- One finger of a robot's claw: it swings on a pivot, with a gripping pad in front and a spring-driven link behind.
- Datum: pivot axis; "forward" is towards the pad, "out" is away from the claw's axis.
- Pivot: a fixed lug 5.6 mm wide, 4 mm in radius behind the pivot and reaching 7 mm forward.
- Link: 5.6 mm wide, 3 mm end radius, pinned 32 mm behind the pivot.
- Both pins are 2.95 mm across, with 12.3 mm between head and clip.
- Pad: its flat back lies 18 mm forward, centred 11 mm out. Two ears, 12.2 mm apart, reach 7.5 mm back from it, each with 2.5 mm holes 4 mm back and 4 mm to either side of the pad's centre.
- Swing: the pad turns from 7° outwards to 24° inwards.
- The link's driver stays 6.8 mm inside the pivot. With the pad fully out, it slopes away inwards from 13.5 mm behind the pivot, clear of the finger's tail.
- Moment at the pivot: 0.54 N·m, at every step; the drive's controller guards against jams. Sandy.
- 27 a year.

A channel suits both ends: two 3 mm cheeks with a 6 mm gap take the lug and the link, and make up the 12 mm that the pins and the pad's ears expect. Printing it in nylon powder gives channel and head in one piece; only the pin holes are reamed, through both cheeks at once, so that they line up.

The cheeks are 10.5 mm deep, from 4 mm inside the pivot, which keeps them off the link's driver, to 6.5 mm outside. At the pivot hole 0.54 N·m gives about 6 MPa, low for PA12 even with repeated load. Between pivot and tail a 2 mm web joins the cheeks on the outer side, where the link doesn't reach.

In front the channel ends in a solid head, 8 mm thick and 23 mm long, on which the pad lies flat. Cross holes of 1.7 mm take thread-forming screws through the ears. A 4 mm fillet strengthens the corner under the head.

CAD program (OpenSCAD, mm):

```openscad
// A channel that pivots on the fixed lug, with a solid head for the pad. The origin is on the claw's axis: the pivot lies at x = 37, z = 53, with +x out and +z forward.

$fn = 96;

PILOT_22 = 1.7;
LEAD_IN = 0.4;
LEVER_R = 37;
TAIL_Z = 21;
PIVOT_Z = 53;
LEVER_SIDES = [33, 43.5];
LEVER_WEB = 2;
LEVER_WEB_Z = [27, 46];
FORK_W = 12;
FORK_GAP = 6;
LUG_R = 4;
LINK_R = 3;
PIN_HOLE = 3;
HEAD_Z = 63;  // the lever's solid head, on which the pad lies
HEAD_R = 56;
HEAD_GUSSET = 4;
EAR_SCREW_PITCH = 8;
EAR_SCREW_Z = 67;
PAD_R = 48;
PAD_Z = 71;

EAR_SCREWS = [for (s = [-1, 1]) [PAD_R + s * EAR_SCREW_PITCH / 2, EAR_SCREW_Z]];

inner = LEVER_SIDES[0];
outer = LEVER_SIDES[1];
tail = TAIL_Z - LUG_R;
eps = 0.01;

// Points of an arc from angle a to angle b.
function arc(centre, r, a, b, n = $fn / 4) =
    [for (i = [0:n]) let (t = a + (b - a) * i / n) centre + r * [cos(t), sin(t)]];

// Circles for holes.
module cut_circles(points, d) {
    for (p = points) translate(p) circle(d = d);
}

// Extrudes an XZ profile to both sides of y = 0.
module extrude_xz(width) {
    rotate([90, 0, 0]) linear_extrude(width, center = true) children();
}

module side() {
    difference() {
        polygon(concat(
            arc([inner + LINK_R, tail + LINK_R], LINK_R, 180, 270),
            arc([outer - LINK_R, tail + LINK_R], LINK_R, 270, 360),
            arc([outer + HEAD_GUSSET, HEAD_Z - HEAD_GUSSET], HEAD_GUSSET, 180, 90),
            arc([HEAD_R - HEAD_GUSSET, HEAD_Z + HEAD_GUSSET], HEAD_GUSSET, 270, 360),
            [[HEAD_R, PAD_Z], [inner, PAD_Z]]
        ));
        cut_circles([[LEVER_R, TAIL_Z], [LEVER_R, PIVOT_Z]], PIN_HOLE);
        cut_circles(EAR_SCREWS, PILOT_22);
    }
}

// The channel between the cheeks, less the web that joins them.
module channel() {
    difference() {
        translate([inner - eps, 0]) square([HEAD_R - inner + eps, HEAD_Z]);
        translate([outer - LEVER_WEB, LEVER_WEB_Z[0]])
            square([HEAD_R - outer + LEVER_WEB + eps, LEVER_WEB_Z[1] - LEVER_WEB_Z[0]]);
    }
}

module lever() {
    difference() {
        extrude_xz(FORK_W) side();
        // chamfers along the head's top edges
        for (s = [-1, 1])
            translate([(inner + HEAD_R) / 2, s * FORK_W / 2, PAD_Z])
                rotate([45, 0, 0])
                    cube([HEAD_R - inner + 2 * eps, LEAD_IN * sqrt(2), LEAD_IN * sqrt(2)], center = true);
        extrude_xz(FORK_GAP) channel();
    }
}

lever();
```
